Nine full trays wait in a stack between two walls, held and guided at four points; this part serves the two points on one wall. From the wall's face, a tray's edge is 7 mm away and has an upright notch there, 13 mm wide and 4 mm deep; under the tray a recess starts at 27 mm. The stack rests at a level that counts as zero here. The wall has M3 threads at heights 19 and 69. Below, other trays slide past with their tops at -11; a lift platform comes up 30 mm from the wall. It raises the stack, and the top tray is drawn off along the wall, over the posts, with its underside at 89. The stack, 90 mm high, weighs 30 N in all and is dropped in by hand. Each machine takes two, so 24 a year.

The post has to guide by the notch, carry on a small lip, and stay out of the way of what moves below, beside and above it.

It is 12 mm wide and stands 10.5 mm off the wall, so the notch has 0.5 mm of play at each side and at its floor. The lip reaches 14 mm further, to 24.5 mm. That keeps it under the solid rim of the tray and 5.5 mm from the platform. It is 4 mm thick, which leaves 7 mm above the passing trays. A quarter of the stack at its tip gives 7.5 x 14 / 32 = 3.3 MPa.

The post rises 87 mm above the lip, which leaves 2 mm under the tray that is drawn off. Its last 8 mm lean back by 1 mm, to lead trays in by hand. A round relief of R2 in the inner corner lets the tray lie flat on the lip; a cutter's radius there would hold it up.

It is milled from 6061 on its side. Two M3 heads are sunk in the front, clear of the trays.

The model, in FreeCAD:

```python
"""Near stack post."""

import FreeCAD as App
import Part
from FreeCAD import Vector

clear, bore = 3.4, 6.5
lane_w = 210
tray_w = 196
stack_level, stack_top, stack_play, stack_key = 101, 188, 0.5, 4  # the near posts stand in two notches of each tray
near_post_w = 12
stack_lip, stack_lead_in, stack_relief = (14, 4), (1, 8), 2

far_post_t = (lane_w - tray_w) / 2 - stack_play
near_post_t = far_post_t + stack_key

stack_post_zs = (120, 170)
sunk = 3.5

t = near_post_t
w = near_post_w

(reach, lip), (lead, lead_h), top = stack_lip, stack_lead_in, stack_top - stack_level
corners = [
    (t, 2 * stack_relief),
    (t, top - lead_h),
    (t - lead, top),
    (0, top),
    (0, -lip),
    (t + reach, -lip),
    (t + reach, 0),
    (t, 0),
]
points = [Vector(x, -w / 2, z) for x, z in corners]
outline = Part.makePolygon(points)
relief = Part.Arc(points[-1], Vector(t - stack_relief, -w / 2, stack_relief), points[0])
profile = Part.Face(Part.Wire(outline.Edges + [relief.toShape()]))
post = profile.extrude(Vector(0, w, 0))

holes = []
for z in stack_post_zs:
    spot = Vector(t, 0, z - stack_level)
    holes.append(Part.makeCylinder(bore / 2, sunk, spot, Vector(-1, 0, 0)))
    holes.append(Part.makeCylinder(clear / 2, t + 1, spot, Vector(-1, 0, 0)))

result = post.cut(holes)
Part.show(result)
```
